- Job: a rabbit's tail, standing upright at the rear of a toy's deck. It carries no load beyond handling.
- Datum: the centre of a slot, on the deck's top face.
- The slot is 7.25 mm long (fore and aft) and 2.65 mm wide at the top, narrows to 7.1 by 2.5 mm at its flat lower rim, and is 7 mm deep and open below.
- The deck ends 9 mm behind the datum; the tail may overhang it.
- A battery tray begins 11.7 mm ahead of the datum.
- Under the slot's front end, a gearbox lug lies 8.9 mm below the deck's top.
- A child fits it by hand, once, without tools, and it must then stay on.
- Yearly need: 30,000.

Since a child fits it by hand, the tail holds itself. It is one flat ABS piece, 2.4 mm thick, with a 7 mm tab below that fills the slot. A slit frees a 1.6 mm arm at the rear of the tab, and a barb on the arm, 0.4 mm proud, catches under the slot's lower rim.

The slit runs up to the deck's face, so the arm is about 7.15 mm long. Bending it 0.4 mm strains the root by 1.5 × 1.6 × 0.4/7.15² = 1.9%, acceptable for a snap made once. A shorter slit would raise that quickly. The tab ends 8.65 mm down, just above the gearbox lug.

Above the deck the outline is a round tuft, 11.8 mm high, that leans back over the deck's end. All of it is a flat profile, so the mould parts in the middle of the thickness and needs no slide for the barb. The gate sits on the tab's end, out of sight.

CAD program (CadQuery, mm):

```python
"""Tail. Stands on the deck at y = 0; an arm at the rear of its tab snaps under the slot's lower rim."""

import cadquery as cq

PLAY = 0.2  # the flat on the barb's crest, and how far its tip lies inside the tab's rear face
LEAD_IN = 0.3
CATCH_PLAY = 0.15  # behind a barb
PLATE_T = 2.4
BARB = 0.4
BARB_L = 1.5
LEG_CORNER_R = 1
TAIL = [(-4.5, 1.5), (-3.8, 6.5), (0, 10.5), (6.6, 11.8), (12.8, 10.6), (15.3, 7.6), (15.4, 3.7)]
TAIL_ROOT = (4.3, 1.4)
TAIL_TAB, TAIL_ARM_W, TAIL_SLIT_W = (7, 7), 1.6, 1.2

half, deep = TAIL_TAB[0] / 2, TAIL_TAB[1]
catch, arm = -deep - CATCH_PLAY, half - TAIL_ARM_W
tip = catch - BARB_L
barb = [(half, catch), (half + BARB, catch), (half + BARB, catch - PLAY), (half - PLAY, tip)]

tail = (
    cq.Workplane("XY")
    .workplane(offset=-PLATE_T / 2)
    .spline(TAIL)
    .polyline(
        [TAIL_ROOT, (TAIL_ROOT[0], 0), (half, 0), *barb,
         (LEAD_IN - half, tip), (-half, tip + BARB_L / 2), (-half, 0), (TAIL[0][0], 0)],
        includeCurrent=True,
    )
    .close()
    .extrude(PLATE_T)
    .edges("|Z")
    .edges(">X")
    .fillet(LEG_CORNER_R)
    .pushPoints([(arm - TAIL_SLIT_W / 2, -deep)])
    .slot2D(2 * deep, TAIL_SLIT_W, 90)
    .cutBlind(PLATE_T)
)

result = tail
```
